- Links the end of a robot's upper arm to the undriven side of its elbow joint.
- Datum: the elbow axis; x runs along the upper arm toward the elbow, y away from the arm.
- Arm: a flat 92 mm square plate centred at x = −110, y = −120, with four M10 threads 22 mm each way from that centre.
- Trunnion: pilot 37.9 mm across and a flange 68 mm across on the outer face, with four M5 screws on a 54 mm circle at 45°. They reach 10 mm below the flange.
- The trunnion slides in its bearing, so no side thrust arises. The bearing must run in line with the drive on the far side.
- The elbow drum turns 2 mm inside the cheek's inner face.
- Load: about 220 N across the axis; the drive side takes the torque.
- Outdoors.
- 40 per year.

All the interfaces lie on two parallel faces, so this is a flat plate: 12.7 mm 6061, cut by laser, with the pilot seat and holes finished on the mill. The thickness takes the full 10 mm of the M5 screws.

The outline is the shortest one round both ends. A 44 mm radius surrounds the trunnion, 10 mm more than its flange, and straight edges run from it to a 92 mm square that covers the arm's plate.

The load is small. At 163 mm from the centre of the arm's screws, 220 N makes 36 N m, which four M10 screws hold by friction. The cheek therefore needs no dowels. Its 11 mm holes leave 0.5 mm round each screw, so it can settle in line with the bearing before the screws are tightened. The 38 mm seat alone is held close, because it centres the trunnion.

CAD program (OpenSCAD, mm):

```openscad
// Elbow free cheek.

$fn = 96;

// Places evenly spaced on a pitch circle.
function ring(circle, count, start = 0) =
    [for (k = [0:count - 1]) let (t = start + 360 * k / count) circle / 2 * [cos(t), sin(t)]];

function grid(us, vs) = [for (u = us, v = vs) [u, v]];

function pair(half, middle = 0) = [middle - half, middle + half];

function about(centre, places) = [for (p = places) centre + p];

PLATE = 12.7;
CLEAR_M10 = 11;
TRUNNION_PILOT = 38;
TRUNNION_BOLTS = ring(54, 4, 45);
UPPER_ARM = 725;
ELBOW_OFFSET = 120;
YOKES = [180, 615];
YOKE_PLATE = 92;
YOKE_BOLTS = grid(pair(22), pair(22));
MIDDLE = [[0, 0]];
eps = 0.01;

module drilled(places, d, depth) {
    for (p = places)
        translate([p[0], p[1], PLATE - depth - eps])
            cylinder(d = d, h = depth + 2 * eps);
}

module discs(places, d) {
    for (p = places)
        translate(p)
            circle(d = d);
}

// About the elbow axis, x along the upper arm.
module elbow_cheek(r) {
    yoke = [YOKES[1] - UPPER_ARM, -ELBOW_OFFSET];
    corner = YOKE_PLATE / 2 - 5;
    linear_extrude(height = PLATE)
        difference() {
            hull() {
                circle(r);
                discs(about(yoke, [[-corner, corner], [-corner, -corner], [corner, -corner]]), 2 * 5);
            }
            discs(about(yoke, YOKE_BOLTS), CLEAR_M10);
        }
}

difference() {
    elbow_cheek(44);
    drilled(MIDDLE, TRUNNION_PILOT, PLATE);
    drilled(TRUNNION_BOLTS, 5, PLATE);
}
```
